- Cross shaft in the front axle of a toy crawler. It takes torque from one gear and passes it to a joint at each end.
- Datum: the truck's middle plane; positions along the shaft in mm.
- Gear: grips from -20.2 to -26.7.
- Plastic bushes at ±34, each 4.8 long and 8 mm outside; they turn with the shaft and must keep a wall round it.
- Joint ends: plastic, each starting at 36.4 from the middle. The shaft must stop short of 49.5, where the joint narrows to its neck.
- All of these are bored to suit the shaft and pushed on from its ends. None may creep round.
- Torque: 0.34 N m at motor stall, possibly all to one side; 264 rpm.
- Dust, some damp air. 50,000 a year.

Five plastic parts must turn with this shaft, so its section should do the driving. Hexagon bar does that as bought, with no flats, keys or pins to machine.

I take 5 mm across flats. Its corners measure 5.8 mm, which leaves 1.1 mm of wall in an 8 mm bush. Torsion at stall is about 340 / (0.188 × 5³) = 14 MPa, so steel has plenty in hand. The size is set by the grip in the plastic, not by the shaft's strength.

The length is 95 mm. Each end then reaches 47.5 from the middle and gives a joint end 11 mm of hexagon, well over the gear's 6.5.

The bar is sawn, faced and chamfered at both ends, so that the corners enter the tight bores without shaving them. Free-cutting steel suits that work, and zinc plating keeps off rust. There are no shoulders, so parts go on from either end.

CAD program (CadQuery, mm):

```python
"""Front shaft."""

import math
import cadquery as cq

SHAFT_HEX = 5
FRONT_SHAFT_L = 95

end, corner = FRONT_SHAFT_L / 2, SHAFT_HEX / math.sqrt(3)

turned = (
    cq.Workplane("XZ")
    .polyline([(0, -end), (corner - 0.7, -end), (corner + 0.3, 1 - end), (corner + 0.3, end - 1), (corner - 0.7, end), (0, end)])
    .close()
    .revolve(360, (0, 0), (0, 1))
)

shaft = cq.Workplane("XY").polygon(6, 2 * corner).extrude(end, both=True).intersect(turned)

result = shaft
```
